We need the end piece that lets a drone's landing leg be pulled off by hand and put back at the same angle. Datum: the socket's mouth on the leg's axis, z into the socket.

- Leg tube: carbon, 22 mm outside, 20 mm inside, ending at z = -3. It stays on your part for good.
- Socket: 20.2 mm bore at the mouth, narrowing by 1° a side, 45 mm deep, with a flat 8.6 mm from the axis on the outboard side. Across the mouth, parallel to the flat, runs a tapered slot, 6 mm wide at z = 0, 15° a side, 3.6 mm deep.
- A threaded ring of 27 mm bore pushes your part home from z = -3. Its opening round the tube is 22.4 mm. An O-ring of 24 x 1.5 mm sits inside the ring, round your part.

A hard landing bends the joint with 19 N m at the mouth. There must be no free twist. Outdoors, wet. 20,000 a year.

The plug needs a taper, a key and a glue spigot on one axis, all of which draw from a simple mould. PA6-GF30 is strong enough and does not corrode beside carbon.

The 28 mm stem follows the socket's taper with 0.1 mm of play, and its flat lets it enter only one way. That play would leave some twist, so two wedges, 3 mm high, stand across the flange. They fill the slot's 15° sides and seat while the flange is still 0.4 mm from the socket, so the ring's whole push goes into them.

The flange is 24.8 mm across. It gives the ring a shoulder to push and stretches the O-ring slightly. Below it a 28 mm spigot enters the tube with 0.12 mm for glue at its tight end.

A bore of about 12 mm keeps the walls near 4 mm at the mouth and 3.3 mm toward both ends. At the flat the wall is 2.7 mm at the mouth and thins to 1.8 mm at the stem's tip. At the mouth the section modulus is about 630 mm³, so 19 N m gives 30 MPa.

CAD program (CadQuery, mm):

```python
"""Leg plug."""

import math
import cadquery as cq

DRAFT, FINE_DRAFT = (math.tan(math.radians(a)) for a in (1, 0.6))
TAPER_GLUE = 0.12

TUBE_WALL = 1
STRUT_D = 22
PLUG_FLANGE, PLUG_L, PLUG_D, PLUG_FLAT = 3, 28, 20, 8.5
WEDGE_W, WEDGE_H, WEDGE, PLUG_GAP = 6, 3, math.tan(math.radians(15)), 0.4  # the threaded ring pushes two wedges home before the flange meets the socket


def turned(profile):
    """A revolved profile (radius, level)."""
    return cq.Workplane("XZ").polyline(profile).close().revolve(360, (0, 0, 0), (0, 1, 0))


SOCKET_R = 14


def keyed_stem(play, length):
    """The plug's nose or, with play, the socket's bore: a fine taper with a flat that sets the leg's angle."""
    r = PLUG_D / 2 + play
    stem = turned([(0, 0), (r, 0), (r - DRAFT * (length - 2), length - 2), (r - DRAFT * length - 1, length), (0, length)])
    flat = (
        cq.Workplane("XZ")
        .polyline([(PLUG_FLAT + play, 0), (15, 0), (15, length), (PLUG_FLAT + play - DRAFT * length, length)])
        .close()
        .extrude(15, both=True)
    )
    return stem.cut(flat)


def leg_wedges(reach, height):
    foot, top = WEDGE_W / 2 + WEDGE, WEDGE_W / 2 - WEDGE * height
    return (
        cq.Workplane("XZ")
        .polyline([(foot, -1), (top, height), (-top, height), (-foot, -1)])
        .close()
        .extrude(reach, both=True)
    )


spigot, end = STRUT_D / 2 - TUBE_WALL - TAPER_GLUE, -PLUG_FLANGE - PLUG_L

wedge_limit = turned([(0, -2), (12.2, -2), (12.2 - DRAFT * (WEDGE_H + 3), WEDGE_H + 1), (0, WEDGE_H + 1)])
body = turned([
    (0, 0),
    (PLUG_D / 2, 0),
    (PLUG_D / 2, -PLUG_GAP),
    (12.4, -PLUG_GAP),
    (12.3, -PLUG_FLANGE),
    (spigot, -PLUG_FLANGE),
    (spigot - FINE_DRAFT * PLUG_L, end + 0.5),
    (spigot - 0.8, end),
    (0, end),
])
flat = (
    cq.Workplane("XY", origin=(PLUG_FLAT, 0, -PLUG_GAP))
    .box(SOCKET_R - PLUG_FLAT, 16, PLUG_GAP + 1, centered=(False, True, False))
)
bore = turned([(0, end), (6.3, end), (5.8, 0), (6.2, PLUG_L), (0, PLUG_L)])

plug = (
    leg_wedges(SOCKET_R, WEDGE_H)
    .intersect(wedge_limit)
    .union(body)
    .cut(flat)
    .union(keyed_stem(0, PLUG_L))
    .cut(bore)
)

result = plug
```
